Part: the long wall of a storage tray that hangs between the legs of a toy bench. Two per bench, 40,000 a year.

Measured from the middle of the wall's length and from the floor of the room:

- Two legs stand against its outer face, centred 251 mm either side. At each, a sleeve nut (9 mm outside, 12 long under its head) comes through from inside at 129 mm height and must reach 3 mm into the leg.
- The end walls have rebates whose floors are 540 mm apart, 9 mm wide.
- The tray's floor panel is 6 mm thick, its top face at 117 mm. Its edge stops 5.5 mm short of the wall's outer face.
- The tray holds 50 N, half of it on each long wall, including loose blocks 34 mm high that mustn't roll out.
- Children reach in over the rim.

A 12 mm sleeve that must reach 3 mm into the leg leaves 9 mm for the wall, which is also the rebate's width. So it is 9 mm plywood, 540 x 50 mm, sawn, grooved on the router, drilled in a jig and painted, with the glue faces masked.

The floor panel drops into a groove 6.5 mm wide and 4 deep. That gives 0.5 mm of play in height and at the panel's edge, and leaves 5 mm of wall behind. Under the groove 7 mm of plywood carries the load. No screws are needed, because the glued walls shut the panel in.

With the wall centred on the bolts at 129, its rim is at 154, 37 mm above the tray's floor and 3 above a loose block. The sleeve holes, 9.5 mm, stay clear above the groove.

Both edges of the rim and the lower outer edge are rounded to R2, since hands pass over them.

The part in CadQuery (millimetres):

```python
"""Tray side."""

import cadquery as cq

EDGE_R = 2
PLAY = 0.5
SLEEVE_HOLE = 9.5
FRAME_L = 532
LEG_W = 30
LEG_X = (FRAME_L - LEG_W) / 2
TRAY_L, TRAY_H, TRAY_T, TRAY_Z = 550, 50, 9, 129
FLOOR_T, FLOOR_Z, GROOVE = 6, 117, 4  # thickness and groove
WALL_L = TRAY_L - 2 * (TRAY_T - GROOVE)


def tray_wall(length):
    """Lies on its outer face, the floor's groove upward."""
    groove_y = FLOOR_Z - TRAY_Z - (FLOOR_T - PLAY) / 2
    groove = cq.Workplane("XY", origin=(0, groove_y, TRAY_T - GROOVE)).box(
        length, FLOOR_T + PLAY, GROOVE, centered=(True, True, False)
    )
    return (
        cq.Workplane("XY")
        .box(length, TRAY_H, TRAY_T, centered=(True, True, False))
        .edges("|X and (<Z or >Y)")
        .fillet(EDGE_R)
        .cut(groove)
    )


result = (
    tray_wall(WALL_L)
    .faces(">Z")
    .workplane(origin=(0, 0, TRAY_T))
    .pushPoints([(-LEG_X, 0), (LEG_X, 0)])
    .hole(SLEEVE_HOLE)
)
```
